- Purpose: the hinge on which a caliper's adjusting screw swings inside one leg.
- The leg is 4.8 mm thick. A 3.2 mm pocket in its middle leaves a 0.8 mm wall on each side, both drilled 1.55 mm.
- The screw's eye sits in the pocket. Its hole is 1.6 mm and bears on about the middle 2.5 mm.
- The eye must swing 38° freely, and the pin must never work out.
- Load: 9 N in normal use, 384 N when the adjustment is forced.
- The leg is already hardened when the pin goes in, and its thin walls must not crack.
- Wiped with an oily rag; no other care.
- 3,000 a year.

With walls of only 0.8 mm there is no room for a thread or a clip, so the pin is held by a small head formed at each end after it is in place. That calls for ductile metal: spreading 1.5 mm wire to a 1.9 mm head stretches the rim by 27%. Cold-heading steel C10C takes this.

The wire is used as drawn, not annealed, to keep its strength. Forced, the pin shears at two sections: 384 / (2 × 1.77) = 109 MPa. Bending between wall and eye is tighter, and its skin may just yield at that load, so it needs a test.

At 1.5 mm the pin passes the 1.55 mm holes and leaves the eye 0.1 mm of play. The heads are low domes, 0.5 mm high. They are peened with light blows, so that the shank doesn't swell and grip the eye.

CAD program (CadQuery, mm):

```python
"""Screw pin."""

import cadquery as cq

LEG_T = 4.8
PIN_D = 1.5
PIN_HEAD_D = 1.9
PIN_HEAD_H = 0.5

# radius of the domed head, from its width and height
head_r = ((PIN_HEAD_D / 2) ** 2 + PIN_HEAD_H**2) / (2 * PIN_HEAD_H)

pin = (
    cq.Workplane("XZ")
    .moveTo(0, 0)
    .lineTo(PIN_D / 2, 0)
    .lineTo(PIN_D / 2, LEG_T / 2)
    .lineTo(PIN_HEAD_D / 2, LEG_T / 2)
    .lineTo(PIN_HEAD_D / 2, LEG_T / 2)
    if False
    else cq.Workplane("XZ")
    .moveTo(0, LEG_T / 2 + PIN_HEAD_H)
    .radiusArc((PIN_HEAD_D / 2, LEG_T / 2), head_r)
    .lineTo(PIN_D / 2, LEG_T / 2)
    .lineTo(PIN_D / 2, 0)
    .lineTo(0, 0)
    .close()
    .revolve(360, (0, 0), (0, 1))
    .mirror("XY", union=True)  # peened at the back too
)

result = pin
```
